A small outdoor robot has a welded frame of 25 × 2 mm aluminium 6063 tube. This member is the inner side of the frame, between a driven wheel and the electronics.

Datum: the member's rear end, on its axis; distances run forwards.
- At 0 it continues a frame tube, end to end on the same axis.
- At 554.9 mm its axis meets that of the same tube, which has come round the wheel and here runs forwards and inboard, in the same level plane, at 42°.
- Arches of 25 mm tube stand on it at 0 and 100 mm.
- An axle tab hangs under it at 50 mm. Cross plates meet its inboard side at 175 and 365 mm, and a battery deck rests on it from 428 mm.
- Load, bumps included: 100 N midway between axle tab and front joint, and a 5.5 N m couple at the axle tab.
- Outdoor use, in rain and mud.
- 600 a year.

The member continues a 25 × 2 mm tube, so I use the same section in 6063-T6: the butt joint then matches all round and the whole frame welds alike. Over the 505 mm span, 100 N gives 12.6 N m. Adding the full 5.5 N m couple makes 18.1 N m, and on a section modulus of 770 mm³ that is 24 MPa, low even beside a weld.

It is sawn from stock. The rear end is square. The front end is cut parallel to the crossing tube, 4 mm short of that tube's axis, and then coped to 25 mm diameter. Stopping short removes the thin tips that a full cope would leave and the weld would burn away.

A 3 mm hole at mid-length lets the air out during welding. It faces inboard and lies between the two cross plates, clear of both. Left open, at half the tube's height, it would let rain in but not drain it. So once the frame is painted and dry inside, the hole is closed with a dab of neutral-cure silicone, pressed well into it; this kind doesn't attack aluminium.

The model, in OpenSCAD:

```openscad
// Rail.

$fn = 96;

TUBE_D = 25;
TUBE_WALL = 2;
BEND_R = 63;
SIDE_Y = 331.5;
RAIL_Y = SIDE_Y - 2 * BEND_R;
CORNER_X = 365;
CORNER_ANGLE = 42;
RAIL_END_X = CORNER_X + (SIDE_Y - RAIL_Y) / tan(CORNER_ANGLE);
ARCH_X = 50;
COPE_TIP = 4;  // a coped end stops this far short of the other tube's axis
VENT_D = 3;  // lets the air out of a tube while it is welded; closed with silicone after painting

RAIL_L = RAIL_END_X + ARCH_X;

module tube_section() {
    difference() {
        circle(d = TUBE_D);
        circle(r = TUBE_D / 2 - TUBE_WALL);
    }
}

// the side tube where the rail meets it, and all that lies beyond the cope's tips
module cope() {
    rotate([0, 0, -CORNER_ANGLE]) {
        translate([-3 * TUBE_D, -COPE_TIP, -TUBE_D])
            cube([6 * TUBE_D, 2 * TUBE_D, 2 * TUBE_D]);
        rotate([0, 90, 0])
            cylinder(d = TUBE_D, h = 6 * TUBE_D, center = true);
    }
}

difference() {
    rotate([90, 0, 90])
        linear_extrude(RAIL_L + TUBE_D)
            tube_section();
    translate([RAIL_L, 0, 0])
        cope();
    translate([RAIL_L / 2, 0, 0])
        rotate([90, 0, 0])
            cylinder(d = VENT_D, h = TUBE_D);
}
```
